Needed: the rotating centre of a leg-wheel, which carries three swinging legs on a gearmotor's shaft. Four a year.

All distances run outward along the shaft from the gearbox's face.

- Shaft: 6 mm, ending at 22 mm, with a flat (5.5 mm across) over its last 15.5 mm and a 0.5 mm chamfer at its end. A fixed 12 mm boss surrounds it up to 6 mm.
- Three leg pins stand 40 mm from the axis, 120 degrees apart. Each has a 7.35 mm seating face, which must sit at 23.5 mm, and an M4 end 5 mm long.
- An inductive sensor with its tip at 17.5 mm, on the 40 mm circle, must detect each pin position passing. It sees metal within 1.5 mm.
- Motor torque: 1.77 N m at stall.
- Knocks: 60 N on one leg up to 20.5 mm beyond the pin seat, with 91 N from its link 31.7 mm beyond it.
- It must come off with hand tools.

The sensor needs metal at every pin, and the leg's overhang bends the arms sideways. About an arm's mid-plane the moment is 60 x 23 + 91 x 34.2 = 4,500 N mm. Across the M4 hole, a 10 x 5 mm arm keeps a section modulus of 6 x 5² / 6 = 25 mm³, so it sees 180 MPa. I choose 7075-T6, which yields at around 500 MPa, and mill the piece from solid.

Arms 5 mm thick put their inner face at 18.5 mm, 1 mm from the sensor. Fillets of 5.5 mm join them at the centre.

The hub is 12 mm in diameter and 12 mm long, and ends 0.5 mm short of the gearbox's boss. Its 6 H7 bore is blind and seats on the shaft's end, which places the pin seats at 23.5 mm without a spacer. Two M3 set screws bear on the shaft's flat. They enter between two arms, where a key can reach them.

The model, in CadQuery:

```python
"""Carrier. Arms from z = 0 up, hub below; the set screws lie between two arms, toward -y.

z points outward along the shaft, and z = 0 lies 18.5 mm from the gearbox's face.
LEG_X (the leg's inner face), CARRIER_X and MOTOR_X (the gearbox's face) are measured from the robot's middle.
"""

import cadquery as cq

ARM = 40  # axle to leg pivot
LEG_X = 101
LEAD_IN = 0.3
LEG_GAP = 0.5
ARM_W, ARM_T, ARM_ROOT_R = 10, 5, 5.5
HUB_D, HUB_L = 12, 12
CARRIER_X = LEG_X - LEG_GAP - ARM_T  # inner face of the arms
SET_SCREWS = (3.5, 8.5)
SET_SCREW_D = 3
PIN_THREAD_D = 4
SHAFT_D = 6
SHAFT_L = 22
MOTOR_X = 77


def carrier_arms():
    arm = (
        cq.Workplane("XY")
        .moveTo(-ARM_W / 2, 0)
        .lineTo(-ARM_W / 2, ARM)
        .threePointArc((0, ARM + ARM_W / 2), (ARM_W / 2, ARM))
        .lineTo(ARM_W / 2, 0)
        .close()
        .extrude(ARM_T)
    )
    arms = arm
    for angle in (120, 240):
        arms = arms.union(arm.rotate((0, 0, 0), (0, 0, 1), angle))
    roots = cq.selectors.BoxSelector((-ARM_W, -ARM_W, 0), (ARM_W, ARM_W, ARM_T))
    return arms.edges("|Z").edges(roots).fillet(ARM_ROOT_R)


BORE_DEPTH = MOTOR_X + SHAFT_L - CARRIER_X + HUB_L  # the bore's floor seats on the shaft's end, and so places the rotor
BORE_DRILL, BORE_RUN_OUT = SHAFT_D - 0.1, 0.5

hub = cq.Workplane("XY").circle(HUB_D / 2).extrude(-HUB_L)

# 6 H7 for the gearmotor's D shaft
bore = (
    cq.Workplane("XZ", origin=(0, 0, -HUB_L))
    .polyline([
        (0, 0),
        (SHAFT_D / 2 + LEAD_IN, 0),
        (SHAFT_D / 2, LEAD_IN),
        (SHAFT_D / 2, BORE_DEPTH - BORE_RUN_OUT),
        (BORE_DRILL / 2, BORE_DEPTH - BORE_RUN_OUT),
        (BORE_DRILL / 2, BORE_DEPTH),
        (0, BORE_DEPTH),
    ])
    .close()
    .revolve(360, (0, 0), (0, 1))
)

# M4 for the leg pins
pins = cq.Workplane("XY").polarArray(ARM, 90, 360, 3).circle(PIN_THREAD_D / 2).extrude(ARM_T)

# M3
set_screws = (
    cq.Workplane("XZ")
    .pushPoints([(0, -z) for z in SET_SCREWS])
    .circle(SET_SCREW_D / 2)
    .extrude(HUB_D)
)

result = carrier_arms().union(hub).cut(bore).cut(pins).cut(set_screws)
```
